This fork of an engine-bay steering joint (40,000 a year) joins a plain 19.05 mm steel tube, fixed by a builder with only a saw and welder, to two closed bearing cups, each pushing with 11.7 kN, in opposite directions and square to the tube and cup axes, 14.5 mm from the joint's centre. Measured from that centre, the cups (15 mm across, 10 mm long, N6 seats) lie on one axis square to the tube with their closed ends 18.97 mm out, and an M5 x 6 screw with a 9.5 mm head holds each, seated 19 mm out and 10.8 mm toward the tube. A one-piece cross, 35.94 mm over its 10 mm journals, must go in before the cups, the mating fork's rounded tips swing between the ears, at up to 32 degrees of bend, within 11 mm of the mid-plane and 21 mm of the centre, and our shop can only grind hardened steel.

With only a welder to fix the tube, the hub gets a plain 19.15 mm bore and a 4.4 mm wall for a fillet weld. A ledge 23.5 mm from the centre stops the tube 2.5 mm short of the mating tips.

At 40,000 a year I forge it in 23MnB4, which hardens through yet welds. The dies part through the tube and cup axes, so they can form the open throat. Hub, pads, seats and threads are cut soft; the fits are ground after hardening, with a relief before the ledge for the wheel.

A throat 11.5 mm to each side clears the mating tips and leaves ears 7.5 mm thick. Draft cuts the loaded seat to 6.6 mm: 11.7 kN / (15 x 6.6) = 118 MPa. The ear tips flare by 30 degrees to let the cross swing in, starting 2.5 mm past the cup axis to spare the loaded flanks. The weak spot is the 0.8 mm wall between screw hole and seat.

The model, in CadQuery:

```python
"""Yoke."""

import cadquery as cq
from math import atan2, cos, radians, sin, sqrt, tan

LENGTH = 48.5  # to the hub's end
HUB_D, HUB_L = 28, 21.5
HUB_BORE = 19.15  # slip fit on 3/4 in (19.05) steering tube; the same in the second yoke
TUBE_DEPTH, STOP_BORE = 25, 18  # a ledge stops the tube short of the other yoke's ears
RELIEF_H, RELIEF_L, RELIEF_RAMP = 0.15, 1.5, 0.6  # run-out for the grinding wheel
HUB_CHAMFER, HUB_ROOT = 0.5, 0.8
COLLAR_D, COLLAR_AT = 30.5, LENGTH - HUB_L
DRAFT, FORK_DRAFT, BLEND = 5, 10, 3
FORK_R, FORK_AT, FORK_ROUND = 18.5, 8.5, 2  # outside of the bow
THROAT_R, THROAT_AT, THROAT_ROUND = 11.5, 9.5, 1.5  # inside of the bow
EAR_R, FLARE, FLARE_AT = 10.5, 30, 2.5
RAMP, RAMP_AT, RAMP_R = 15, 9, 25  # the ears widen toward the collar
PAD = 19  # from the axis to the pad's face
PAD_R, PAD_SPAN, PAD_H = 9, 7, 4.5
PAD_SIDE, PAD_BACK = 15, 37  # slope of the pad's flanks
TRIM_W, TRIM_H, TIP_FLAT, TIP_SLOPE = 4.5, 0.1, 8.9, 45  # where the flash is trimmed: a band on the collar, a flat on the pad's tip
SEAT_D, SEAT_CHAMFER = 14.98, 0.2  # 15 N6, the housing for a drawn cup to ISO 3245
SCREW_AT = 10.8
SCREW_HOLE_L = 9  # right through the ear
STOCK = 1  # on forged faces that are machined
SCREW_D = 5


def slope(angle):
    return tan(radians(angle))


def bow_prism(radius, at, taper):
    """A drafted prism, open toward the tips and round toward the hub."""
    return (
        cq.Workplane()
        .moveTo(-LENGTH, -radius)
        .lineTo(at, -radius)
        .threePointArc((at + radius, 0), (at, radius))
        .lineTo(-LENGTH, radius)
        .close()
        .extrude(COLLAR_D, taper=taper)
    )


def yoke_forging():
    """The yoke as forged and trimmed, parted on z = 0."""
    hub_end = LENGTH + STOCK + COLLAR_D / 2 * slope(DRAFT)
    sections = []
    for drop in (PAD_H, -2 * STOCK):
        span = PAD_SPAN + drop * (slope(PAD_BACK) - slope(PAD_SIDE))
        width = 2 * (PAD_R + drop * slope(PAD_SIDE))
        section = cq.Workplane("XZ", origin=(span / 2, drop - PAD, 0)).slot2D(span + width, width)
        sections.append(section.val())
    pad_top = (PAD + STOCK + PAD_R * slope(DRAFT)) / cos(radians(DRAFT))
    pad_limits = (
        cq.Workplane("YZ")
        .polyline([(0, 0), (-pad_top, 0), (-pad_top + COLLAR_D * slope(DRAFT), COLLAR_D), (0, COLLAR_D)])
        .close()
        .extrude(LENGTH, both=True)
    )
    pads = cq.Workplane(obj=cq.Solid.makeLoft(sections)).intersect(pad_limits).mirror("XZ", union=True)

    # bow, blended into the collar
    collar = (
        cq.Workplane("YZ", origin=(FORK_AT, 0, 0))
        .moveTo(COLLAR_D / 2, 0)
        .threePointArc((0, COLLAR_D / 2), (-COLLAR_D / 2, 0))
        .close()
        .extrude(hub_end - FORK_AT)
    )
    bow = bow_prism(FORK_R, FORK_AT, FORK_DRAFT).union(collar)
    bow = bow.edges("%BSPLINE").edges(">X").fillet(BLEND)

    # outline of the ears
    rise = EAR_R + (hub_end - RAMP_AT) * slope(RAMP)
    ramp_end = hub_end - rise * slope(DRAFT)
    ramp_angle = atan2(rise - EAR_R, ramp_end - RAMP_AT)
    tangent = RAMP_R * tan(ramp_angle / 2)
    outline = (
        cq.Workplane("XZ")
        .moveTo(-EAR_R, 0)
        .threePointArc((-EAR_R * sqrt(0.5), EAR_R * sqrt(0.5)), (0, EAR_R))
        .lineTo(RAMP_AT - tangent, EAR_R)
        .tangentArcPoint(
            (RAMP_AT + tangent * cos(ramp_angle), EAR_R + tangent * sin(ramp_angle)),
            relative=False,
        )
        .lineTo(ramp_end, rise)
        .lineTo(hub_end, 0)
        .close()
        .extrude(LENGTH, both=True)
    )
    bow = bow.intersect(outline)
    bow = bow.edges(cq.selectors.NearestToPointSelector((RAMP_AT / 4, FORK_R, EAR_R))).fillet(FORK_ROUND)

    # raised pads
    def at_pad_foot(edge):
        middle = cq.Vertex.makeVertex(*edge.positionAt(0.5).toTuple())
        return middle.Center().z > 0.01 and all(middle.distance(body.val()) < 0.001 for body in (bow, pads))

    forging = bow.union(pads).edges().filter(at_pad_foot).fillet(BLEND)

    # throat, flared at the tips to let the cross swing in
    forging = forging.cut(bow_prism(THROAT_R, THROAT_AT, -DRAFT))
    throat_top = cq.Vertex.makeVertex(THROAT_AT + THROAT_R, 0, COLLAR_D / 2)
    forging = forging.edges().sort(lambda edge: edge.distance(throat_top))[0].fillet(THROAT_ROUND)
    flare_r = THROAT_R + EAR_R * slope(FLARE)
    flare_root = THROAT_R - FLARE_AT * slope(FLARE)
    flare = (
        cq.Workplane()
        .polyline([
            (-FLARE_AT - EAR_R, -flare_r),
            (0, -flare_root),
            (0, flare_root),
            (-FLARE_AT - EAR_R, flare_r),
        ])
        .close()
        .extrude(EAR_R, taper=-DRAFT)
    )
    forging = forging.cut(flare)

    # flats on the tips
    for side in (1, -1):
        flat = cq.Plane(origin=(-TIP_FLAT, side * PAD, 0), normal=(1, -side * slope(TIP_SLOPE), -slope(DRAFT)))
        forging = forging.cut(cq.Workplane(flat).rect(2 * LENGTH, 2 * LENGTH).extrude(-LENGTH))
    forging = forging.union(forging.mirror("XY"), clean=False)

    # trimmed flash
    for side in (1, -1):
        band = cq.Workplane(origin=(PAD_SPAN + PAD_R, side * (COLLAR_D / 2 + TRIM_H - STOCK / 2), 0)).box(
            LENGTH - PAD_SPAN - PAD_R, STOCK, TRIM_W, centered=(False, True, True)
        )
        forging = forging.union(band, clean=False)
    return forging


ledge, relief = LENGTH - TUBE_DEPTH, HUB_BORE / 2 + RELIEF_H

# turned hub
waste = (
    cq.Workplane()
    .moveTo(COLLAR_AT, COLLAR_D)
    .lineTo(COLLAR_AT, HUB_D / 2 + HUB_ROOT)
    .tangentArcPoint((COLLAR_AT + HUB_ROOT, HUB_D / 2), relative=False)
    .lineTo(LENGTH - HUB_CHAMFER, HUB_D / 2)
    .lineTo(LENGTH, HUB_D / 2 - HUB_CHAMFER)
    .lineTo(LENGTH, HUB_BORE / 2 + HUB_CHAMFER)
    .lineTo(LENGTH - HUB_CHAMFER, HUB_BORE / 2)
    .lineTo(ledge + RELIEF_L + RELIEF_RAMP, HUB_BORE / 2)
    .lineTo(ledge + RELIEF_L, relief)
    .lineTo(ledge, relief)
    .lineTo(ledge, STOP_BORE / 2)
    .lineTo(THROAT_AT, STOP_BORE / 2)
    .lineTo(THROAT_AT, 0)
    .lineTo(2 * LENGTH, 0)
    .lineTo(2 * LENGTH, COLLAR_D)
    .close()
    .revolve(360, (0, 0, 0), (1, 0, 0))
)
yoke = yoke_forging().cut(waste)

# pads, cup seats and screw holes
yoke = yoke.intersect(cq.Workplane().box(4 * LENGTH, 2 * PAD, 4 * LENGTH))
for side in (1, -1):
    face = cq.Workplane(cq.Plane(origin=(0, side * PAD, 0), xDir=(1, 0, 0), normal=(0, side, 0)))
    yoke = (
        yoke.copyWorkplane(face)
        .pushPoints([(0, 0)])
        .cskHole(SEAT_D, SEAT_D + 2 * SEAT_CHAMFER, 90, PAD)
        .pushPoints([(SCREW_AT, 0)])
        .hole(SCREW_D, SCREW_HOLE_L)
    )

result = yoke
```
